When the wearer of a wrist-driven hand grips hard, the front of the forearm shell presses on the back of the wrist with an estimated 340 N. A cushion is needed between them, stuck under the shell's roof, which curves across the arm at about 35 mm radius near its front and flattens to about 50 mm radius 72 mm behind the wrist axis. With the wrist axis as datum, the shell's front edge lies 12.5 mm behind it in the middle and 18.5 mm behind at 22.5 mm to either side. Two pointed vents cross the roof, 22.5 to 34 mm and 47.3 to 57 mm back; they reach 17.5 and 13.8 mm to either side and must stay open. Between roof and skin there is 3.5 mm. The cushion sits on sweating skin and is washed by hand; yearly need, 100.

Spreading the force matters most, so the pad covers the loaded front of the roof: about 47 mm round the curve and 59.5 mm along the arm. With the vents cut out, roughly 24 cm² remain, and 340 N gives about 14 N/cm² if all of it shares the load evenly. But the shell presses with its front: if only the front 30 mm of the pad bears, about 11 cm² take 31 N/cm². That is a hard press for skin, so comfort at full effort has to be tried on the wearer.

The front edge follows the shell's own edge, so the plastic does not reach the wrist ahead of the foam. Both vents are cut through the pad to their full outline, which lets sweat dry.

The foam is 3 mm thick, within the 3.5 mm available. It is die cut flat and then curved over a warm form to 35 mm radius, so that it does not try to spring off the front of the roof. Farther back the roof is flatter, and the glue has to hold the pad's sides out by up to 3 mm, which foam this thin allows. Its edges stay square to its faces, as a straight cut leaves them.

The model, in FreeCAD:

```python
"""Wrist pad. It follows the forearm shell's front edge, and leaves both vents open. Its edges are square to its faces.

X points toward the fingers and Z out of the back of the arm. The origin lies on the crest of the glued face, 50 mm behind the wrist axis;
CUFF_FRONT, DIAMONDS and WRIST_PAD_END are measured from the wrist axis."""

import math

import FreeCAD as App
import Part
from FreeCAD import Vector

KNUCKLE_W = 90
EAR_T = 5.5
ARM_T = 5
WASHER_T = 1
WRIST_PLAY = 0.2
EAR_OUT = KNUCKLE_W / 2
EAR_IN = EAR_OUT - EAR_T
ARM_OUT = EAR_IN - WASHER_T - WRIST_PLAY
ARM_IN = ARM_OUT - ARM_T
CUFF_FRONT = [(-12.5, 0), (-18.5, 22.5), (-15, 27.5), (-6, ARM_IN)]
DIAMONDS = [[(-22.5, 0), (-26, 6.6), (-31.1, 17.5), (-33.5, 17.3), (-31.7, 8), (-34, 0)],
            [(-47.3, 0), (-51.5, 6.8), (-54.8, 13.8), (-56.2, 13.6), (-54.7, 6), (-57, 0)]]
WRIST_PAD_T, WRIST_PAD_R, WRIST_PAD_ARC, WRIST_PAD_END = 3, 35, 77, -72
WRIST_PAD_X = -50


def flipped(points, side=-1):
    return [(x, side * y) for x, y in points]


def placed(points):
    return [Vector(x - WRIST_PAD_X, y, 0) for x, y in points]


def radial(edges, steps=24):
    """Solid whose walls run from the arm's axis through the plan edges, as they lie on the glued face."""
    wires = []
    for height in (WRIST_PAD_R * 2 / 3, WRIST_PAD_R + 1):
        sides = []
        for edge in edges:
            first, last = edge.ParameterRange
            points = []
            for i in range(steps + 1):
                p = edge.valueAt(first + (last - first) * i / steps)
                y = height * p.y / math.sqrt(WRIST_PAD_R ** 2 - p.y ** 2)
                points.append(Vector(p.x, y, height - WRIST_PAD_R))
            curve = Part.BSplineCurve()
            curve.interpolate(Points=points, Parameters=[float(i) for i in range(steps + 1)])
            sides.append(curve.toShape())
        wires.append(Part.Wire(sides))
    return Part.makeLoft(wires, True, True)


def on_arc(radius, degrees):
    a = math.radians(degrees)
    return Vector(WRIST_PAD_END - WRIST_PAD_X, radius * math.sin(a), radius * math.cos(a) - WRIST_PAD_R)


crown, notch = CUFF_FRONT[:2]

# Curved strip, from the pad's rear end to beyond the cuff's front
half_arc = WRIST_PAD_ARC / 2
inner_r = WRIST_PAD_R - WRIST_PAD_T
profile = Part.Wire([
    Part.Arc(on_arc(WRIST_PAD_R, -half_arc), on_arc(WRIST_PAD_R, 0), on_arc(WRIST_PAD_R, half_arc)).toShape(),
    Part.makeLine(on_arc(WRIST_PAD_R, half_arc), on_arc(inner_r, half_arc)),
    Part.Arc(on_arc(inner_r, half_arc), on_arc(inner_r, 0), on_arc(inner_r, -half_arc)).toShape(),
    Part.makeLine(on_arc(inner_r, -half_arc), on_arc(WRIST_PAD_R, -half_arc)),
])
strip = Part.Face(profile).extrude(Vector(-WRIST_PAD_END, 0, 0))

# Front edge; the outline runs on past the strip's rear end
edge = Part.Arc(*placed(flipped([notch]) + [crown, notch])).toShape()
rear = WRIST_PAD_END - 20
sides = Part.makePolygon(placed([notch, (rear, notch[1]), (rear, -notch[1])] + flipped([notch])))
form = radial([edge] + sides.Edges)

foam = strip.common(form)
for half in DIAMONDS:
    diamond = Part.makePolygon(placed(half + flipped(half[-2:0:-1]) + half[:1]))
    foam = foam.cut(radial(diamond.Edges))

result = foam
Part.show(result)
```
